Held between two flat steel plates, this disc keeps a servo motor's shaft from turning: 10 N m even when the springs, 459 N in all, are 10% weak. The plates have bores of 58 and 56 mm. They stand 4.2 mm apart when the brake is open, and 0.2 mm of that must stay free. The disc rides on a steel hub with a hexagon 48 mm across flats, its corners rounded to 4 mm, and must slide on it. Three spacers, 6.4 mm thick at radius 50.5, limit its outside. It turns at up to 4,500 rpm with the brake open; 10,000 a year.

Torque is friction times force times radius, and the force is given. If the whole face rubbed, from radius 29 to 46.5, a lining at its lowest friction of 0.28 would hold only 2 x 0.28 x 413 x 0.0378 = 8.7 N m. So both faces are relieved by 0.3 mm inside radius 41. The rim alone rubs, at a mean radius of 43.75 mm, and holds 10.1 N m. Its pressure is 459 / 1,512 = 0.3 MPa.

The disc is a phenolic lining throughout, pressed hot, with no carrier plate to bond. One face is then milled to bring it to 4 mm.

The hexagon is milled to 48.15 mm, which leaves 0.15 mm to slide. Its corner radius of 3 mm stays clear of the hub's corners. At 93 mm outside, the disc misses the spacers by 0.8 mm.

The part in FreeCAD (millimetres):

```python
"""Friction disc."""

from math import cos, radians, sin, sqrt, tan

import FreeCAD as App
import Part
from FreeCAD import Vector

DISC_T = 4
DISC_D = 93
DISC_RIM_R, DISC_RELIEF = 41, 0.3
HEX = 48
HEX_R = 3
HEX_PLAY = 0.15


def polar(r, angle):
    return r * cos(radians(angle)), r * sin(radians(angle))


def lean(depth, draft):
    return depth * tan(radians(draft))


def profile(*points):
    """The half section of a round feature."""
    corners = [Vector(r, 0, z) for r, z in points]
    return Part.Face(Part.makePolygon(corners + corners[:1]))


def hexagon(across, corner, height):
    points = [Vector(*polar(across / sqrt(3), a), 0) for a in range(0, 360, 60)]
    prism = Part.Face(Part.makePolygon(points + points[:1])).extrude(Vector(0, 0, height))
    upright = [e for e in prism.Edges if e.BoundBox.ZLength > height / 2]
    return prism.makeFillet(corner, upright)


def friction_disc():
    """Only the rim rubs, so that the springs work at the largest radius."""
    web_r = DISC_RIM_R - DISC_RELIEF
    section = profile(
        (0, DISC_RELIEF), (web_r, DISC_RELIEF), (DISC_RIM_R, 0), (DISC_D / 2, 0), (DISC_D / 2 - lean(DISC_T, 1), DISC_T),
        (DISC_RIM_R, DISC_T), (web_r, DISC_T - DISC_RELIEF), (0, DISC_T - DISC_RELIEF))
    disc = section.revolve(Vector(0, 0, 0), Vector(0, 0, 1), 360)
    return disc.cut(hexagon(HEX + HEX_PLAY, HEX_R, DISC_T))


result = friction_disc()
Part.show(result)
```
